Oil drawn up a vertical pipe in the middle of a tap changer has to turn level here and leave through a horizontal link tube towards a port in the housing. Taking the crossing of the two axes as datum, the pipe, 18 mm outside and 13 mm bore, ends 16 mm below it, and the link, 20 mm outside and 14 mm bore, ends 10 mm to the side, with an O-ring of 2 mm cord in a groove of 17.3 mm root diameter centred 17 mm from the pipe's axis. On the side away from the link a level drive spring, 52 mm outside, swings past at each tap change; at its nearest its axis runs 41.3 mm below the datum and 43.3 mm from the pipe's axis, 14° off square to the link. For service the link is drawn out sideways and the pipe then lifts out with this part on it; the cover's underside is 15 mm above the datum, the oil reaches 90 °C at 0.6 bar, and 300 are made a year.

The part is an elbow with one permanent joint and one that must slide apart. At 300 a year a block of 6061, 39 x 30 x 48 mm, milled and drilled from two sides, needs no pattern or mould.

The pipe is glued into an 18.5 mm socket, 18 mm deep, which leaves 0.25 mm all round for adhesive. The socket's shoulder stops the pipe 16 mm below the link's axis.

The link slides into a 20.5 mm bore. Over the 17.3 mm groove root that leaves 1.6 mm for the 2 mm cord, a squeeze of 20%. The bore runs in to 9.5 mm from the pipe's axis, so the link's end has 0.5 mm to spare and the O-ring sits well inside. A sharp mouth would cut the O-ring, 21.3 mm across on its groove root, on the way in. The mouth therefore has a smooth 15° lead-in, 3 mm long and opening to 22.1 mm: the link can lie 0.25 mm off centre in the bore, so the ring needs at least 21.8 mm.

Passages of 13 and 12 mm meet in the middle. The top is 14 mm above the link's axis: 3.75 mm of wall over the bore, 2.95 mm over its mouth, and 1 mm clear of the cover.

The drive spring sets the back, 13 mm from the pipe's axis. At 15 mm the block's lower corner would clear the spring by only 0.1 mm, less than the spring's tolerance on diameter, so the two could rub and shed metal into the oil. At 13 mm the clearance is 2 mm, with 3.75 mm of wall behind the socket.

The part in build123d (millimetres):

```python
"""Suction head."""

from build123d import *

CUT = Mode.SUBTRACT
PORT_Z = 1696
PIPE_D = 18
PIPE_Z1 = 1680
LINK_X = 10


def polar(r, angle, z=0):
    return Rot(0, 0, angle) * Pos(r, 0, z)


def radial(r, angle, z=0):
    """A place whose z points away from the axis and whose x points down."""
    return polar(r, angle, z) * Rot(0, 90, 0)


def under(points, z):
    return [Pos(x, y, z) * Rot(180, 0, 0) for x, y in points]


def outline(points):
    """A polygon; a third number rounds that corner."""
    with BuildSketch() as sketch:
        Polygon(*[p[:2] for p in points], align=None)
        for u, v, radius in [p for p in points if len(p) == 3]:
            fillet(sketch.vertices().sort_by_distance((u, v, 0))[0], radius)
    return sketch.sketch


def slab(sketch, z0, z1, mode=Mode.ADD, at=Pos(), taper=0):
    way = Plane(at).z_dir * (1 if z1 > z0 else -1)
    faces = [f if f.normal_at().dot(way) > 0 else -f for f in (at * Pos(0, 0, z0) * sketch).faces()]
    extrude(faces, abs(z1 - z0), taper=taper, mode=mode)


def block(x0, x1, y0, y1, z0, z1, mode=Mode.ADD):
    slab(outline([(x0, y0), (x1, y0), (x1, y1), (x0, y1)]), z0, z1, mode)


def sunk(places, points):
    tool = Solid.revolve((Plane.XZ * outline(points)).face(), 360, Axis.Z)
    add([place * tool for place in places], mode=CUT)


def drilled(places, d, depth, point=False):
    sunk(places, [(0, 0), (d / 2, 0), (d / 2, -depth), (0, -depth - 0.3 * d * point)])


with BuildPart() as p:
    block(-13, 26, -15, 15, -34, 14)  # the back clears the drive spring
    drilled(under([(0, 0)], -34), 13, 36, True)
    drilled(under([(0, 0)], -34), PIPE_D + 0.5, 34 - PORT_Z + PIPE_Z1)
    drilled([radial(26, 0)], 12, 26, True)
    # The link's bore, with a lead-in of 15 degrees for the O-ring
    sunk([radial(26, 0)], [(0, 0), (11.05, 0), (10.25, -3), (10.25, LINK_X - 26.5), (0, LINK_X - 26.5)])

result = p.part
```
